Cladding is wanted for the strip between a machine's loading opening and its right-hand end. Take the strip's lower left corner as the datum.

Behind it are two 60 mm posts, one along each side: their outer faces are 293 mm apart overall, and the frame to be covered is 1,570 mm high. The left post ends at a cross rail whose top is at z = 1,270. The left side borders the opening, where people pass boards in by hand.

A signal lamp and a push button, both standard 22 mm controls, sit 92 mm apart at x = 93 and 185, z = 1,071. A separate cover plate, 178 x 156 mm, lies over the front around them, and they clamp both sheets. A thumb may press with 100 N. The frame is steel. 80 a year.

The job is to close a flat area, so the panel stays flat: 293 x 1,570 mm of 2 mm DC01, laser-cut and welded to both posts. The posts do the stiffening, and folded edges would only stand in the way of the weld.

Between the posts 173 mm is unsupported. Taken as a plate resting on its two sides, 2 mm steel gives about 0.3 mm under a 100 N thumb, before the cover plate helps. Above the left post, 300 mm of the sheet's left edge is free and gives more.

Two 22.3 mm holes take the controls. They stay at least 20 mm clear of either post, so the parts behind the panel have room.

Hands and sleeves brush along the opening, so the outer edges are broken 0.3 mm on both faces before painting. That also helps the paint stay on the edge. Corners have a 1 mm radius.

CAD program (CadQuery, mm):

```python
"""Right jamb."""

import cadquery as cq

STATION = 3750  # length of one station; the two are shifted copies
SHEET = 2  # cladding and covers
EDGE_BREAK = 0.3  # on the cut edges of cladding, doors and console
PANEL_HOLE = 22.3  # 22 mm panel controls, IEC 60947-5-1
HEIGHT = 2115
TUBE = (60, 60, 5)
FRAME_X = STATION / 2 - SHEET
SILL = 485
OPENING_X = (-1420, 1580)
EAVES = HEIGHT - TUBE[1]
LAMP_AT = (1719, 1543)
LAMP_PITCH = 92
LAMP_RISE = 13

RIGHT_JAMB = (OPENING_X[1], FRAME_X), (SILL, EAVES)

x, z = RIGHT_JAMB
cx, cz = sum(x) / 2, sum(z) / 2

# A flat panel whose cut edges are broken on both faces.
panel = (
    cq.Workplane("XZ")
    .rect(x[1] - x[0], z[1] - z[0])
    .extrude(-SHEET)
    .edges("|Y")
    .fillet(1)
    .faces("<Y or >Y")
    .edges()
    .chamfer(EDGE_BREAK)
)

result = (
    panel.copyWorkplane(cq.Workplane("XZ"))
    .center(LAMP_AT[0] - cx, LAMP_AT[1] + LAMP_RISE - cz)
    .rarray(LAMP_PITCH, 1, 2, 1)
    .hole(PANEL_HOLE)
)
```
